- A sunken bay in a machine's side, where compressed air and mains enter and an operator reads a gauge and turns a knob.
- Outside neighbour: a 1.5 mm steel skin with an opening 382.5 mm wide and 352.5 mm high; the bay joins its back.
- Datum for what follows: middle of the bay's floor, x to the right, y up.
- Air set of 1.2 kg on two M4 screws at (-22, 62) and (108, 62). It fills x -114 to 120, y -88 to 104, and stands 86 mm off the floor. Nothing may stick out past the skin.
- Two M20 cable glands at (±112, -92), with 24 mm collars.
- Hoses and cables arrive from outside at a slant.
- Twenty are needed yearly.

The air set stands 86 mm off the floor, so a bay 100 mm deep keeps it behind the skin with over 10 mm to spare. The flat floor is 281 × 251 mm, which holds the set and both glands.

The skin's opening is about 100 mm larger each way than that floor. The four walls therefore lean outward, folded by 63° instead of 90°. This gives fingers room round the knob and lets the hoses come in at a slant.

One blank of 1.5 mm DC01 makes it all. Each wall widens toward its rim, so that neighbours run side by side along the corners. If they began only as wide as the floor, their inner edges would stay 1.9 mm apart, too wide a gap to weld cleanly in 1.5 mm sheet. Each wall is therefore 1.2 mm wider at both ends, from the end of its bend to its rim; this leaves 0.2 mm, which is welded shut from behind. The bends stay as long as the floor's edges, as longer ones would run into each other at its corners. The small hole left there, at most 1.9 mm wide on the inside, is filled by the same weld. The rim is 0.5 mm larger on every side than the skin's opening, so its edge is hidden and the weld lies behind. Screw holes are 4.5 mm and gland holes 20.5 mm, all cut by the laser in the flat. No press tool is needed for 20 a year.

CAD program (CadQuery, mm):

```python
"""Air recess."""

import math
import cadquery as cq

CLEAR = {2.5: 2.9, 3: 3.4, 4: 4.5, 5: 5.5, 6: 6.6, 8: 9}
SKIN = 1.5
AIR_RECESS = dict(length=285, width=255, depth=100, t=SKIN, angle=63)
WALL_WIDER = 1.2  # at both ends of each wall: leaves 0.2 between neighbours, to be welded shut
AIR_SCREWS, GLANDS, GLAND_D = [(-22, 62), (108, 62)], [(-112, -92), (112, -92)], 20

SIDES = {"E": 0, "N": 90, "W": 180, "S": 270}


def flange(out, half, leg, t, angle, wider):
    """The bend and the wall of the east side, at a distance out from the middle."""
    a = math.radians(angle)
    flare = leg * math.cos(a)
    bend = (
        cq.Workplane("YZ", origin=(out, 0, 0))
        .moveTo(0, t / 2)
        .rect(2 * half, t)
        .revolve(angle, (0, 2 * t), (-1, 2 * t))
    )
    slope = cq.Plane(
        origin=(out, 0, 2 * t),
        xDir=(math.cos(a), 0, math.sin(a)),
        normal=(-math.sin(a), 0, math.cos(a)),
    )
    end = half + wider
    wall = (
        cq.Workplane(slope)
        .workplane(offset=-2 * t)
        .polyline([(0, -end), (leg, -end - flare), (leg, end + flare), (0, end)])
        .close()
        .extrude(t)
    )
    return bend.union(wall)


def tray(length, width, depth, t, angle=90, wider=0):
    """wider: what each wall gains at both ends, beyond its bend; the bends would collide if they grew too."""
    a = math.radians(angle)
    back = 2 * t * math.tan(a / 2)
    x, y = length / 2 - back, width / 2 - back
    leg = (depth - 2 * t * (1 - math.cos(a)) - t * math.cos(a)) / math.sin(a)

    body = cq.Workplane("XY").rect(2 * x, 2 * y).extrude(t)
    for side, turn in SIDES.items():
        out, half = (x, y) if side in "EW" else (y, x)
        body = body.union(
            flange(out, half, leg, t, angle, wider).rotate((0, 0, 0), (0, 0, 1), turn)
        )
    return body


screw_holes = cq.Workplane("XY").pushPoints(AIR_SCREWS).circle(CLEAR[4] / 2).extrude(SKIN)
gland_holes = cq.Workplane("XY").pushPoints(GLANDS).circle((GLAND_D + 0.5) / 2).extrude(SKIN)

recess = tray(**AIR_RECESS, wider=WALL_WIDER).cut(screw_holes).cut(gland_holes)

result = recess
```
